A housing that stands on the flat top of a servo motor and carries its power connector. Positions are from the housing's centre, heights from the flat.
- Flat: 75 mm wide, M3 threads at ±28 mm across and ±11.5 mm along the motor. A window, 34 mm across and 22 mm along, lies 2.5 mm behind the centre. An earth screw, 13 mm to one side and 13.5 mm in front of the centre, stands 6.5 mm high.
- Connector: flange 41 mm square, M3 screws on a 31.75 mm square, tail 28 mm across and 7 mm long, with solder cups 4 mm longer. It faces straight up; its flange may sit up to 44 mm high.
- Four leads, 2.4 mm thick, run from window and earth screw to the cups. They need enough slack to lay the housing aside, and no bend under 7.4 mm.
- Flat gaskets, 1.5 mm thick, seal both joints to IP67: against dust, and against half an hour under 1 m of water.
- 10,000 a year.

The slack leads decide the height. The box is 27.5 mm high on a gap of 1.2 mm, so the solder cups end nearly 18 mm above the flat. The leads can lie wound below and beside them, in a room 39 x 36 mm. The connector sits at 28.7 mm, well under the limit.

It is a die casting in A380. The box tapers from 45.5 to 42 mm, which draws well, and stands on a foot 65 mm wide that brings the screws outside the gasket.

The foot doesn't rest on the gasket but on two rails 1.2 mm high, so tightening squeezes the rubber by a fifth and then stops on metal. Bare metal there also helps the earth path. On top, a recess 37 mm across and 1.2 mm deep does the same for the connector's gasket. Posts in the corners of the room give the connector's screws blind threads 6 mm deep.

CAD program (FreeCAD, mm):

```python
"""Pedestal. Die casting; carries the power receptacle."""

import math
import FreeCAD as App
import Part
from FreeCAD import Vector

DRAFT = 1.5
CORE_DRAFT = 3
PITCH = {2.5: 0.45, 3: 0.5, 4: 0.7, 5: 0.8}
CLEARANCE = {2.5: 2.9, 3: 3.4, 4: 4.5, 5: 5.5}
GASKET_GAP = 1.2
PEDESTAL_H = 27.5
PEDESTAL_BASE = (45.5, 43)
PEDESTAL_TOP = (42, 41.5)
PEDESTAL_R = 2.5
FOOT_R, FOOT_BLEND, PEDESTAL_LAND = 0.8, 1.2, (9, 0.3)  # the land runs up the middle of the front wall
FOOT_W, FOOT_T, FOOT_DIP, FOOT_HOLES = 65, 4.5, (10, 0.8), (56, 23)
PEDESTAL_ROOM = (39, 36)
PEDESTAL_ROOF = 3.5
POWER_THREAD = 6
RAIL = (6, 33)
POWER_RECESS_D = 37
POWER_HOLES = 31.75
POWER_TAIL_D = 28
TAIL_ROOM = 1

X, Y, Z = Vector(1, 0, 0), Vector(0, 1, 0), Vector(0, 0, 1)


def corners(w, h):
    return [(-w / 2, -h / 2), (w / 2, -h / 2), (w / 2, h / 2), (-w / 2, h / 2)]


def lean(height, angle=DRAFT):
    """What a drafted wall loses over its height."""
    return height * math.tan(math.radians(angle))


def outline(points, u=X, v=Y, origin=Vector(0, 0, 0)):
    """A closed wire through points; a third number rounds that corner."""
    places = [origin + u * p[0] + v * p[1] for p in points]
    count = len(points)
    ends, arcs = [], []
    for i, point in enumerate(points):
        corner = places[i]
        if len(point) < 3:
            ends.append((corner, corner))
            arcs.append(None)
            continue
        radius = point[2]
        back = (places[i - 1] - corner).normalize()
        ahead = (places[(i + 1) % count] - corner).normalize()
        half = back.getAngle(ahead) / 2
        reach = radius / math.tan(half)
        start, end = corner + back * reach, corner + ahead * reach
        middle = corner + (back + ahead).normalize() * (radius / math.sin(half) - radius)
        ends.append((start, end))
        arcs.append(Part.Arc(start, middle, end).toShape())
    edges = []
    for i in range(count):
        if arcs[i] is not None:
            edges.append(arcs[i])
        edges.append(Part.LineSegment(ends[i][1], ends[(i + 1) % count][0]).toShape())
    return Part.Wire(edges)


def rounded(w, h, radius, z=0):
    """A rectangle with round corners, centred on the z axis."""
    return outline([(x, y, radius) for x, y in corners(w, h)], origin=Vector(0, 0, z))


def drafted(w, h, radius, height, angle=DRAFT):
    """A block with round corners that narrows upward from z = 0."""
    loss = lean(height, angle)
    return Part.makeLoft([rounded(w, h, radius),
                          rounded(w - 2 * loss, h - 2 * loss, radius - loss, height)], True, True)


def round_top(shape, z, radius):
    """Fillets the edges that lie at height z."""
    return shape.makeFillet(radius, [e for e in shape.Edges if abs(e.CenterOfMass.z - z) < 0.01])


def drilled_depth(d, thread):
    """How deep a blind tapped hole is drilled."""
    return thread + 2 * PITCH[d]


def tapped(d, thread):
    """A blind tapped hole from z = 0 downward."""
    core, deep = (d - PITCH[d]) / 2, drilled_depth(d, thread)
    tip = lean(core, 20)
    hole = Part.makeCylinder(d / 2, thread, Vector(0, 0, -thread))
    drill = Part.makeCylinder(core, deep, Vector(0, 0, -deep))
    point = Part.makeCone(0, core, tip, Vector(0, 0, -deep - tip))
    return hole.fuse(drill).fuse(point).removeSplitter()


def pedestal_blank():
    """The hollow box on its foot. z = 0 lies on the gasket, y runs along the motor."""
    ceiling, post_end = PEDESTAL_H - PEDESTAL_ROOF, PEDESTAL_H - POWER_THREAD - 3.5
    room = round_top(drafted(*PEDESTAL_ROOM, PEDESTAL_R, ceiling), ceiling, 1)
    post = drafted(9, 9, 3, PEDESTAL_H - post_end, -CORE_DRAFT)  # corner posts for the receptacle's screws
    for x, y in corners(POWER_HOLES + 3, POWER_HOLES + 3):
        room = room.cut(post.translated(Vector(x, y, post_end)))

    pedestal = round_top(drafted(FOOT_W, PEDESTAL_BASE[1], PEDESTAL_R - 1, FOOT_T), FOOT_T, FOOT_R)
    dip = [(-FOOT_DIP[0] / 2 - 2, FOOT_T), (2 - FOOT_DIP[0] / 2, FOOT_T - FOOT_DIP[1], 5)]
    dip = outline(dip + [(-y, *rest) for y, *rest in reversed(dip)], Y, Z, Vector(-FOOT_W, 0, 0))
    pedestal = pedestal.cut(Part.Face(dip).extrude(Vector(2 * FOOT_W, 0, 0))).removeSplitter()

    body = Part.makeLoft([rounded(*PEDESTAL_BASE, PEDESTAL_R),
                          rounded(*PEDESTAL_TOP, PEDESTAL_R, PEDESTAL_H)], True, True)
    pedestal = pedestal.fuse(body).removeSplitter()

    wide, proud = PEDESTAL_LAND
    land = Part.makeLoft([
        outline([(-wide / 2 - proud, y), (-wide / 2 - proud, y - 1), (wide / 2 + proud, y - 1),
                 (wide / 2 + proud, y), (wide / 2, y + proud), (-wide / 2, y + proud)], origin=Vector(0, 0, z))
        for y, z in ((PEDESTAL_BASE[1] / 2, 0), (PEDESTAL_TOP[1] / 2, PEDESTAL_H))], True, True)
    pedestal = pedestal.fuse(land).removeSplitter()

    wall = lambda z: (PEDESTAL_BASE[0] + (PEDESTAL_TOP[0] - PEDESTAL_BASE[0]) * z / PEDESTAL_H) / 2
    low, high, out = FOOT_T - 2 * FOOT_DIP[1], FOOT_T + 2 * FOOT_BLEND, wall(FOOT_T) + 1.25 * FOOT_BLEND
    blend = [(wall(low) - 1, low), (out, low), (out, FOOT_T), (wall(FOOT_T), FOOT_T, FOOT_BLEND),
             (wall(high) - 0.05, high), (wall(high) - 1, high)]
    reach = PEDESTAL_BASE[1] / 2 - PEDESTAL_R
    for side in (-1, 1):
        profile = outline([(side * x, *rest) for x, *rest in blend], X, Z, Vector(0, -reach, 0))
        pedestal = pedestal.fuse(Part.Face(profile).extrude(Vector(0, 2 * reach, 0))).removeSplitter()
    return pedestal.cut(room).removeSplitter()


pedestal = pedestal_blank()
rails = [Part.makeBox(*RAIL, GASKET_GAP, Vector(x - RAIL[0] / 2, -RAIL[1] / 2, -GASKET_GAP))
         for x in (-FOOT_HOLES[0] / 2, FOOT_HOLES[0] / 2)]
pedestal = pedestal.fuse(rails).removeSplitter()

pedestal = pedestal.cut(Part.makeCylinder((POWER_TAIL_D + TAIL_ROOM) / 2, PEDESTAL_H + 2, Vector(0, 0, -1)))
pedestal = pedestal.cut(Part.makeCylinder(POWER_RECESS_D / 2, GASKET_GAP + 1, Vector(0, 0, PEDESTAL_H - GASKET_GAP)))
for x, y in corners(*FOOT_HOLES):
    pedestal = pedestal.cut(Part.makeCylinder(CLEARANCE[3] / 2, FOOT_T + GASKET_GAP + 2, Vector(x, y, -GASKET_GAP - 1)))
screw_hole = tapped(3, POWER_THREAD)
for x, y in corners(POWER_HOLES, POWER_HOLES):
    pedestal = pedestal.cut(screw_hole.translated(Vector(x, y, PEDESTAL_H)))

result = pedestal.removeSplitter()
Part.show(result)
```
